Two upright steel side plates, each 5 mm thick, hold the wheels of a mower's rubber track between them. Ahead of the rear idler they need a tie that keeps them 94 mm apart, inner face to inner face. The outer plate must come off for repairs and may take the tie with it. The inner plate stays on the machine and has an 11 mm hole on the tie's axis, with free access behind it.

Measured from that axis, the nearest road wheel's axle is 91 mm forward and 62 down. The idler's axle is 62 down and comes as close as 79 mm behind when it is slid forward. Both wheels have a radius of 78 mm.

Sideways thrust on a slope can pull or push along the tie with 2.4 kN. We need 600 a year.

The tie has to space the plates and also hold them together, and it must let go at one plate only. I turn it from S235 bar, because it gets welded to the outer plate.

The body is 25 mm in diameter and exactly 94 mm long, so its shoulder sets the gap. The slid-forward idler comes closest: its axle is 100.4 mm away, which leaves 100.4 − 78 − 12.5 = 9.9 mm between wheel and post.

A 10 mm stub, 20 long, goes through the 11 mm hole in the inner plate and takes an M10 lock nut. Plate and nut use about 16 mm of it. At 2.4 kN the thread's stress area of 58 mm² sees 41 MPa. The shoulder is 6.5 mm wide all round beyond the hole, so thrust the other way bears on the plate and not on the thread.

The part in CadQuery (millimetres):

```python
"""Rear post."""

import cadquery as cq

LEAD_IN = 0.5
PLATE_GAP = 94
REAR_POST_STEPS = [(10, 20), (25, 20 + PLATE_GAP)]

(spigot_d, spigot_end), (post_d, post_end) = REAR_POST_STEPS

spigot = (
    cq.Workplane("XY")
    .circle(spigot_d / 2)
    .extrude(spigot_end)
    .faces("<Z")
    .edges()
    .chamfer(LEAD_IN)
)

post = (
    cq.Workplane("XY", origin=(0, 0, spigot_end))
    .circle(post_d / 2)
    .extrude(post_end - spigot_end)
    .edges("%CIRCLE")
    .chamfer(LEAD_IN)
)

result = post.union(spigot)
```
